A ceiling-mounted delta robot has three shoulders, 120° apart. This part ties them together and hangs them from a flat pad. Sizes are from the robot's centre, along and beside each arm's plane.

- Cheeks below: two a shoulder, top edges 30 thick, middles 45 to either side. Each has M8 threads, 17 deep, at 84, 150 and 216, and 6 mm pins, up to 10 proud, at 103 and 197.
- Pad above: M10 screws come down at 130, 45 to either side. Two 8 mm pins lie at 134, in the second and third arm's planes.
- Motors and brake covers start 60 beside each arm's plane and rise above the cheeks' top edges.
- A 42 mm arm swings up between the cheeks. Keep 23 to either side free from 182 outward.
- Load: 46 kg hanging. When an arm hits its stop, up to 2.5 kN pulls one cheek down, 51 to the side of its middle, toward the arm.
- The frame is short of mass allowance. 60 a year.

The plate must hold three shoulders in place, stay light and keep out of the way of motors and arms. I rout it from 20 mm 6061 plate, since one flat piece with holes needs no pattern or mould.

The outline is a three-pointed star. Each point is 119 wide, which leaves 0.5 to the motors, and ends 232 from the centre, past the last screws. A notch 50 wide, from 178 outward, lets the arm through. The inner corners have a radius of 100.

Pockets 15 deep take out mass and leave a 5 mm floor. A full-depth rib stays between them, from 124 to 146, and holds the pad's pins. The M8 heads sink into 9 mm counterbores, so the top stays flat for the pad. The M10 threads use the full 20 mm. A stop levers 2.5 × 51 / 14.5 = 8.8 kN onto one cheek's three M8 screws. With the 2.5 kN itself that is 3.8 kN each, well below their tightening force.

The model, in CadQuery:

```python
"""Top plate. Ties the three shoulders together, and is bolted to the ceiling frame. The top face is z = 0."""

import math
import cadquery as cq

CHAINS = (0, 120, 240)
SHOULDER_R = 150  # robot centre to shoulder axis
CLEAR = {1.6: 1.8, 3: 3.4, 4: 4.5, 5: 5.5, 6: 6.6, 8: 9}
COUNTERBORE = {5: (9.5, 5.5), 6: (11, 7), 8: (15, 9)}  # diameter, depth
EDGE_BREAK = 0.3  # on cut edges that a hand meets
PLATE_T, PLATE_W, PLATE_FILLET = 20, 119, 100
PLATE_NOTCH_W, PLATE_NOTCH_L = 50, 54  # clears the raised arm, even on a flattened buffer
PLATE_POCKET_W, PLATE_POCKET_DEPTH, PLATE_CORNER = 58, 15, 10
PLATE_POCKETS = ((90, 68), (158, 24))  # middle from the centre, length
PLATE_WELL_D = 96
CEILING_HOLES = [(SHOULDER_R - 20, y) for y in (-45, 45)]  # six M10
CEILING_DOWEL_D, CEILING_DOWEL_R = 8, 134  # two holes 8 H7
CHEEK_IN = 30
CHEEK_T = 30
CHEEK_W = 164
CHEEK_MID = CHEEK_IN + CHEEK_T / 2
CHEEK_SCREWS = (-66, 0, 66)
CHEEK_DOWELS = (-47, 47)
CHEEK_DOWEL_D = 6


def turned_by(points, angles=CHAINS):
    turns = [(math.cos(math.radians(a)), math.sin(math.radians(a))) for a in angles]
    return [(x * c - y * s, x * s + y * c) for c, s in turns for x, y in points]


PLATE_SCREWS = turned_by([(SHOULDER_R + x, s * CHEEK_MID) for s in (-1, 1) for x in CHEEK_SCREWS])
ROUND_PINS, DIAMOND_PINS = ([(SHOULDER_R + x, s * CHEEK_MID) for s in (-1, 1)] for x in CHEEK_DOWELS)  # of one chain: motor cheek, brake cheek
PLATE_DOWELS = turned_by(ROUND_PINS + DIAMOND_PINS)
CEILING_DOWELS = turned_by([(CEILING_DOWEL_R, 0)], CHAINS[1:])


def from_centre(low, high):
    """Picks upright edges by their distance from the robot's axis."""
    return lambda edge: low < math.hypot(edge.Center().x, edge.Center().y) < high


def plate_blank():
    tip, half, notch = SHOULDER_R + CHEEK_W / 2, PLATE_W / 2, PLATE_NOTCH_W / 2
    root = tip - PLATE_NOTCH_L
    point = [(tip, -half), (tip, -notch), (root, -notch), (root, notch), (tip, notch), (tip, half),
             (half / math.tan(math.radians(60)), half)]
    return (
        cq.Workplane("XY")
        .polyline(turned_by(point)).close()
        .extrude(-PLATE_T)
        .edges("|Z").filter(from_centre(tip, tip + half)).fillet(2)
        .edges("|Z").filter(from_centre(root, root + PLATE_CORNER)).fillet(PLATE_CORNER)
        .edges("|Z").filter(from_centre(0, PLATE_W)).fillet(PLATE_FILLET)
    )


def plate_pocket(middle, length):
    return (
        cq.Workplane("XY")
        .polarArray(middle, 0, 360, len(CHAINS))
        .rect(length, PLATE_POCKET_W)
        .extrude(-PLATE_POCKET_DEPTH)
        .edges("|Z").fillet(PLATE_CORNER)
    )


plate = plate_blank().faces("<Z").edges().chamfer(EDGE_BREAK)
plate = plate.cut(cq.Workplane("XY").circle(PLATE_WELL_D / 2).extrude(-PLATE_POCKET_DEPTH))
for middle, length in PLATE_POCKETS:
    plate = plate.cut(plate_pocket(middle, length))

plate = (
    plate
    .pushPoints(PLATE_SCREWS).cboreHole(CLEAR[8], *COUNTERBORE[8])
    .pushPoints(turned_by(CEILING_HOLES)).hole(10)
    .faces(">Z").edges().chamfer(EDGE_BREAK)
    .pushPoints(PLATE_DOWELS).hole(CHEEK_DOWEL_D)
    .pushPoints(CEILING_DOWELS).hole(CEILING_DOWEL_D)
)

result = plate
```
